A removable operating handle for switchgear has a steel tube as its shank, 22 mm outside and 16 mm inside, and a 14 mm round crossbar that the operator pushes round. We need the piece that joins them. Taking the tube's end as datum, the bar's axis lies 33 mm beyond it, square to the tube and crossing its axis. The bar must be removable and is locked by an M10 x 10 set screw. One hand steadies this piece while the other pushes the bar with up to 250 N, 304 mm from the tube's axis, which is 76 Nm. It is used in damp stations. 300 are needed a year.

The head is turned from S355, which welds readily to the tube. A 15.8 mm spigot, 15 mm long, centres it in the 16 mm bore, and the 28 mm body's shoulder gives the weld a seat against the tube's end.

The 28 mm diameter sets how long the bar is held in its 14.1 mm cross hole. The push bears on the hole's sides, which in the round body are only 2 × √(14² − 7.05²) = 24.2 mm long. Over that length 76 Nm presses the bore with about 6 × 76,000 / (14 × 24.2²) = 56 MPa, so the hole will not wear oval.

The M10 thread enters along the axis from the free end and runs into the cross hole. From the end to the bar is 10 mm, exactly the screw's length, so nothing sticks out under the steadying hand. The last 6 mm of the head steps down to 22 mm. Zinc plating follows welding.

CAD program (CadQuery, mm):

```python
"""Handle head. One hand steadies it while the other turns the bar, which a set screw holds in its cross hole.

The origin is on the bar's axis and z points to the free end; the tube's end is at z = -33.
HANDLE_BAR_Y and SHANK_Y place the bar's axis and the tube's end along the handle; only their difference counts.
"""

import cadquery as cq

HANDLE_BAR_Y = 25
SHANK_Y = 58

# A round piece in steps up z, both ends chamfered
head = (
    cq.Workplane("XY", origin=(0, 0, HANDLE_BAR_Y - SHANK_Y - 15))
    .circle(15.8 / 2)
    .extrude(15)
    .faces(">Z")
    .workplane()
    .circle(28 / 2)
    .extrude(SHANK_Y - HANDLE_BAR_Y + 11)
    .faces(">Z")
    .workplane()
    .circle(22 / 2)
    .extrude(6)
    .faces("<Z or >Z")
    .edges()
    .chamfer(0.5)
)

# Cross hole for the bar
head = head.cut(cq.Workplane("XZ").circle(14.1 / 2).extrude(15, both=True))

# Set screw thread, from the top into the cross hole
head = head.cut(cq.Workplane("XY", origin=(0, 0, 17)).circle(10 / 2).extrude(-17))

result = head
```
